Needed: the removable front of a greenhouse robot's hull, 10 a year. It keeps spray off the electrics and carries the operator's controls.

Datum: hull centreline x, roof corner s = 0 measured down the slope, z from the ground.
- It lies on side flanges whose outer faces are 394 mm apart: a 40° slope of 160.6 mm, a vertical nose from z 213.8 to 146.8, then a 40° chin of 66.6 mm running back underneath.
- Flange threads, M5: x ±183, at s 20, 80 and 136, and 32 mm up the chin from its lower corner.
- The roof sheet laps over the top edge onto a sponge strip.
- Power button and charge socket, 19 mm: x ±141, s 38. Display lead: x 143, s 100.
- Pull handle, M4: x 0, s 19 and 113.
- Two frame struts, M6, at x ±102, z 191, each pulling outward with up to 400 N.
- Cable gland M16 at x -20, z 191.

One sheet with two 50° bends covers slope, nose and chin, so there is no seam for spray to enter across the front. I use 3 mm 5052-H32 with a 4 mm inner radius, laser-cut and powder coated.

The sheet starts 4.5 mm down the slope, under the roof's lap. It is as wide as the hull, 394 mm, and its edge screws sit 14 mm in.

The struts and the handle screw on from outside, so their holes take self-clinching nuts pressed in from behind. An outward pull then seats the strut's nut, 11 mm across, against the sheet round its 8.7 mm hole.

The slope's control and screw holes are laser-cut in the flat. Those on nose and chin, and the nut holes, are drilled after bending, which keeps them true to the struts and flanges. The button and socket holes are 19.2 mm, and the gland's is 16.2 mm.

The model, in OpenSCAD:

```openscad
// Front cover.

$fn = 96;

CLEARANCE = 5.5;  // M5 screws
CLINCH_4 = 5.4;  // self-clinching nuts' holes
CLINCH_6 = 8.7;
GLAND_HOLE = 16.2;
SKIN = 3;
BEND_R = 4;
HULL_X = 197;  // the flanges' outer faces
FLOOR_Z = 104;
ROOF_Z = 317;
NOSE_Y = 402;
ROOF_Y = 279;
BELLY_Y = 351;
SLOPE = 40;
NOSE_TOP = ROOF_Z - (NOSE_Y - ROOF_Y) * tan(SLOPE);
NOSE_LOW = FLOOR_Z + (NOSE_Y - BELLY_Y) * tan(SLOPE);
SEAM_X = 183;
COVER_SCREWS = [20, 80, 136];
CHIN_SCREW = 32;
COVER_START = 4.5;
NOSE_GLAND = [-20, 191];  // x, and z from the ground
BUTTON_AT = [141, 38];
BUTTON_D = 19;
DISPLAY_AT = [143, 100];
LEAD_HOLE = 6;
HANDLE_LENGTH = 110;
HANDLE_AT = 66;
LADDER_X = 102;
STRUT_Z = 191;

eps = 0.2;
fold = 90 - SLOPE;
outer_r = BEND_R + SKIN;

// The straight lengths between the bends
corner = BEND_R * tan(fold / 2);
slope = (NOSE_Y - ROOF_Y) / cos(SLOPE) - corner;
nose = NOSE_TOP - NOSE_LOW - 2 * corner;
chin = (NOSE_Y - BELLY_Y) / cos(SLOPE) - corner;

function polar(r, angle) = r * [cos(angle), sin(angle)];

function arc(centre, r, from) =
    [for (k = [0:16]) centre + polar(r, from - 90 + fold * k / 16)];

// One face of the folded sheet, r from the centres of its bends.
function sheet_face(r) =
    let (
        upper = [slope, outer_r],
        lower = upper + polar(nose, fold),
        end = lower + polar(r, 2 * fold - 90) + polar(chin - 0.5, 2 * fold)
    )
    concat([[COVER_START, outer_r - r]], arc(upper, r, 0), arc(lower, r, fold), [end]);

function reversed(points) = [for (k = [len(points) - 1:-1:0]) points[k]];

// x across, y down the slope, z into the hull.
module folded_sheet() {
    rotate([90, 0, 90])
        linear_extrude(2 * HULL_X, center = true)
            polygon(concat(sheet_face(outer_r), reversed(sheet_face(BEND_R))));
}

// Onto the next leg, past a bend that starts at y.
module past_bend(y) {
    translate([0, y, outer_r])
        rotate([fold, 0, 0])
            translate([0, 0, -outer_r])
                children();
}

module hole(x, y, d) {
    translate([x, y, -eps])
        cylinder(d = d, h = SKIN + 2 * eps);
}

module slope_holes() {
    for (x = [-SEAM_X, SEAM_X], s = COVER_SCREWS)
        hole(x, s, CLEARANCE);
    for (s = [-1, 1])
        hole(s * BUTTON_AT[0], BUTTON_AT[1], BUTTON_D + 0.2);
    hole(DISPLAY_AT[0], DISPLAY_AT[1], LEAD_HOLE);

    // For the screws of the handle
    for (s = [-1, 1])
        hole(0, HANDLE_AT + s * (HANDLE_LENGTH / 2 - 8), CLINCH_4);
}

module nose_holes() {
    hole(NOSE_GLAND[0], NOSE_TOP - corner - NOSE_GLAND[1], GLAND_HOLE);

    // For the screws of the two struts
    for (s = [-1, 1])
        hole(s * LADDER_X, NOSE_TOP - corner - STRUT_Z, CLINCH_6);
}

module chin_holes() {
    for (x = [-SEAM_X, SEAM_X])
        hole(x, chin - CHIN_SCREW, CLEARANCE);
}

difference() {
    folded_sheet();
    slope_holes();
    past_bend(slope) {
        nose_holes();
        past_bend(nose) chin_holes();
    }
}
```
